The rear equipment bay of our foam drone is closed by a screwed cover, and screws do not hold in foam. We need a frame, glued into the bay's rim, that takes them.

Datum is the centre of the cover's underside; x across, y aft.
- Foam pocket: 102.2 x 194.2 mm, 5.5 mm deep. The bay opens through its floor, 81 mm wide, from ahead of the pocket to y = 94.7. From there a notch 33 mm wide runs aft through the rear rim.
- Cover: 104 x 196 x 1.2 mm, held by six 2.2 x 6.5 mm tapping screws at x = ±46 and y = -91, 0 and 91.
- Two ribs under the cover, 84 mm long and 4 mm deep, reach forward to y = -94.7.
- Keep at least 80 x 170 mm open for hands and plugs.

Suction and the hatch catch lift the cover with up to 25 N. The cover comes off for service many times. Quantity: 300 a year.

Glue on foam wants area, so the section is an angle. A 1.2 mm wall stands against the pocket's side, and a 1.2 mm ledge lies on its floor, 5 mm wide along the sides and 4 mm at the ends. The front end bridges the open bay between the pocket's corners, and the rear end lies only partly on foam. That leaves about 2,100 of the ledge's 2,700 mm² for glue. Even if the ledge took all 25 N, the foam would see only 0.012 MPa.

The outside is 102 x 194 mm, which leaves 0.1 mm for glue all round. The frame is 5.5 mm high, flush with the pocket's rim, so the cover lies flat on it. The ledge's top is 4.3 mm down, which clears the cover's ribs by 0.3 mm.

At each screw a pad of 7.6 x 8 mm fills the full height, with a 1.8 mm pilot hole. The screw reaches 5.3 mm into it. Printing in PA12 suits a large, thin ring like this at 300 a year, since a mould would never pay back its making.

The model, in OpenSCAD:

```openscad
// Rear frame. Glued into the rim of the rear bay; it takes the cover's screws.

$fn = 96;

SIDES = [1, -1];  // right, left
FRAME_H = 5.5;
WALL = 1.2;
PILOT = 1.8;
BOSS = 5.6;
COVER = [104, 196];
COVER_SCREWS = [for (s = SIDES, y = [-91, 0, 91]) [s * 46, y]];

w = COVER[0] - 2;
l = COVER[1] - 2;
eps = 0.01;

module rounded_rect(x, y, r) {
    offset(r = r)
        square([x - 2 * r, y - 2 * r], center = true);
}

difference() {
    translate([0, 0, -FRAME_H]) {
        linear_extrude(FRAME_H) {
            difference() {
                rounded_rect(w, l, 3);
                rounded_rect(w - 2 * WALL, l - 2 * WALL, 2);
            }
            for (p = COVER_SCREWS)
                translate([p[0] + sign(p[0]), p[1] + sign(p[1])])
                    rounded_rect(BOSS + 2, BOSS + 2.4, 2.5);
        }
        linear_extrude(WALL)
            difference() {
                rounded_rect(w, l, 3);
                rounded_rect(w - 10, l - 8, 2);
            }
    }
    for (p = COVER_SCREWS)
        translate([p[0], p[1], -FRAME_H - eps])
            cylinder(h = FRAME_H + 2 * eps, d = PILOT);
}
```
